Datum: middle of the front edge; distances run backward, in mm.

- Bottom plate of a mock press's overhanging head. It carries the ram's cylinder and guides.
- Below: a sheet column, 316 wide, from 400 to 600. Above: the head's side walls, 330 apart outside and reaching back to 608. All are welded on.
- Cylinder at 90: four M5 screws on a 22 square, 10 mm rod.
- Two 12 mm guide rods at 150, 30 to each side, run in bushes of 18 mm outside diameter.
- Valve: two M4 screws, 32 apart, centred at 310. Air distributor: two M3 screws, 28 apart, centred at 380 and 70 to the right.
- Cables and air tubes rise through the column at 500.
- About 220 N hangs ahead of the column, centred 200 from it.
- 50 a year.

The plate is a shelf and a guide mount at once. A sheet of 2 mm would carry the weight once the walls are welded on, but it couldn't hold a bush square.

I make it 10 mm thick, so each guide bush is pressed into 10 mm of reamed steel, and the valve and distributor screws get real threads. As a bare shelf it sees 220 N × 200 mm on a section of 5,500 mm³, or 8 MPa.

It's laser cut from S235 to 330 by 610 mm. The rod hole is 12 mm, which leaves 1 mm round the rod, since the bushes do the guiding. A 60 mm hole lets cables and tubes through from the column. The outer edges and that large hole are broken 0.3 mm, because hands reach in here, and the plate is coated after welding.

The part in build123d (millimetres):

```python
"""Head floor. Its underside lies on z = 0; Y runs backward from a line 140 ahead of its front edge, so each Y here is the brief's distance plus 140."""

import math
from collections import namedtuple
from build123d import *

PITCH = {3: 0.5, 4: 0.7, 5: 0.8, 6: 1, 8: 1.25, 10: 1.5, 12: 1.75, 16: 2, 20: 2.5, 32: 1.5}
CLEAR = {3: 3.4, 4: 4.5, 5: 5.5, 6: 6.6, 8: 9, 10: 11, 12: 13.5, 16: 18}
LEAD_IN = 0.5
EDGE_BREAK = 0.3  # cut edges that a hand meets are dressed to this chamfer at the bench, before any coat
PLUG_THREAD = 18
Z = Vector(0, 0, 1)
Cut = namedtuple("Cut", "name kind plane spots size top bottom free lead_in", defaults=(0, LEAD_IN))


def corners(dx, dy, centre=(0, 0)):
    return [(centre[0] + i * dx / 2, centre[1] + j * dy / 2) for i, j in ((1, 1), (-1, 1), (-1, -1), (1, -1))]


def outline(points):
    """A closed wire through (x, y) corners; a third number rounds that corner."""
    spots, ends = [Vector(p[0], p[1]) for p in points], []
    for k, p in enumerate(points):
        a, b = (spots[k - 1] - spots[k]).normalized(), (spots[(k + 1) % len(spots)] - spots[k]).normalized()
        r, half = p[2] if len(p) > 2 else 0, math.radians(a.get_angle(b)) / 2
        back = r / math.tan(half) if r else 0
        ends.append((spots[k] + a * back, spots[k] + (a + b).normalized() * (r / math.sin(half) - r) if r else None, spots[k] + b * back))
    edges = []
    for (start, middle, end), following in zip(ends, ends[1:] + ends[:1]):
        if middle is not None:
            edges.append(Edge.make_three_point_arc(start, middle, end))
        if (following[0] - end).length > 1e-6:
            edges.append(Edge.make_line(end, following[0]))
    return Wire(edges)


def oblong(length, width, radius=0, centre=(0, 0)):
    return [(x, y, radius) for x, y in corners(length, width, centre)]


def prism(points, z0, z1, plane=Plane.XY):
    return Solid.extrude(plane.offset(z0) * Face(outline(points)), plane.z_dir * (z1 - z0))


def revolved(points, plane=Plane.XY):
    """The solid of a (radius, height) profile about the plane's normal."""
    return plane * Solid.revolve(Plane.XZ * Face(outline(points)), 360, Axis.Z)


def tap_drill(d):
    return round(d - PITCH[d] + 0.001, 1)


def swept(cut):
    """What one machined feature takes away."""
    top, bottom = cut.top, cut.bottom
    if isinstance(cut.size, tuple):
        return [prism(oblong(*cut.size, spot), bottom, top, cut.plane) for spot in cut.spots]
    r = cut.size / 2
    side = [(0, bottom), (r, bottom), (r, top), (0, top)]
    if cut.kind == "seat":
        side = [(0, bottom), (r, bottom), (r, top - cut.lead_in), (r + cut.lead_in, top), (0, top)]
    elif cut.kind == "socket":
        side = [(0, bottom - 0.6 * r), (r, bottom), (r, top - cut.lead_in), (r + cut.lead_in, top), (0, top)]
    elif cut.kind == "groove":
        side = [(r, bottom), (r + 40, bottom), (r + 40, top), (r, top)]
    elif cut.kind == "tap":
        core, floor = tap_drill(cut.size) / 2, bottom - 2 * PITCH[cut.size]
        side = [(0, floor - 0.6 * core), (core, floor), (core, bottom), (r, bottom), (r, top), (0, top)]
    elif cut.kind == "tap port":
        core, end = tap_drill(cut.size) / 2, top - PLUG_THREAD
        side = [(0, bottom - 0.6 * core), (core, bottom), (core, end), (r, end), (r, top), (0, top)]
    return [revolved(side, cut.plane.shift_origin(cut.plane.from_local_coords(spot))) for spot in cut.spots]


def machine(cuts):
    """Cuts the listed features out of the piece that is being built."""
    for cut in cuts:
        add(swept(cut), clean=False, mode=Mode.SUBTRACT)


def holes(name, spots, d, thickness, kind="drill"):
    """Holes through a plate that lies on z = 0."""
    return Cut(name, kind, Plane.XY, spots, d, thickness, 0)


def plate(points, thickness, cuts=()):
    with BuildPart() as part:
        with BuildSketch():
            add(Face(outline(points)))
        extrude(amount=thickness, dir=Z)
        if cuts:
            machine(cuts)
    return part.part


def rims(part, axis=Axis.Z):
    """The edges round a sheet's outline and round its hand-sized openings, on the faces that look along the axis."""
    return [edge for face in part.faces().filter_by(axis) for wire in face.wires() if wire.length > 150 for edge in wire.edges()]


MANIFOLD_HOLES = [(-14, 0), (14, 0)]
Housing = namedtuple("Housing", "width front back z0 z1 screws")
HEAD = Housing(330, 140, 750, 1160, 1418, 2)
HEAD_FLOOR_T = 10
RAM_Y = 230
GUIDE_SPOTS = [(-30, 290), (30, 290)]
CABLE_WAY = (0, 640)
VALVE_AT = (0, 450)
DISTRIBUTOR_AT = (70, 520)
CYLINDER_HOLES = corners(22, 22)
VALVE_HOLES = [(0, -16), (0, 16)]
CYLINDER_SCREWS = [(x, RAM_Y + y) for x, y in CYLINDER_HOLES]


def plan(h):
    return oblong(h.width, h.back - h.front, 3, (0, (h.front + h.back) / 2))


HEAD_FLOOR_CUTS = [holes("piston rod", [(0, RAM_Y)], 12, HEAD_FLOOR_T), holes("cylinder screws", CYLINDER_SCREWS, CLEAR[5], HEAD_FLOOR_T), holes("guide bushes", GUIDE_SPOTS, 18, HEAD_FLOOR_T, "ream"),
                   holes("valve screws", [(VALVE_AT[0] + x, VALVE_AT[1] + y) for x, y in VALVE_HOLES], 4, HEAD_FLOOR_T, "tap through"), holes("cable way", [CABLE_WAY], 60, HEAD_FLOOR_T),
                   holes("distributor screws", [(DISTRIBUTOR_AT[0] + v, DISTRIBUTOR_AT[1] + u) for u, v in MANIFOLD_HOLES], 3, HEAD_FLOOR_T, "tap through")]
piece = plate(plan(HEAD), HEAD_FLOOR_T, HEAD_FLOOR_CUTS)
edges = rims

with BuildPart() as part:
    add(piece)
    chamfer(edges(part), EDGE_BREAK)

result = part.part
```
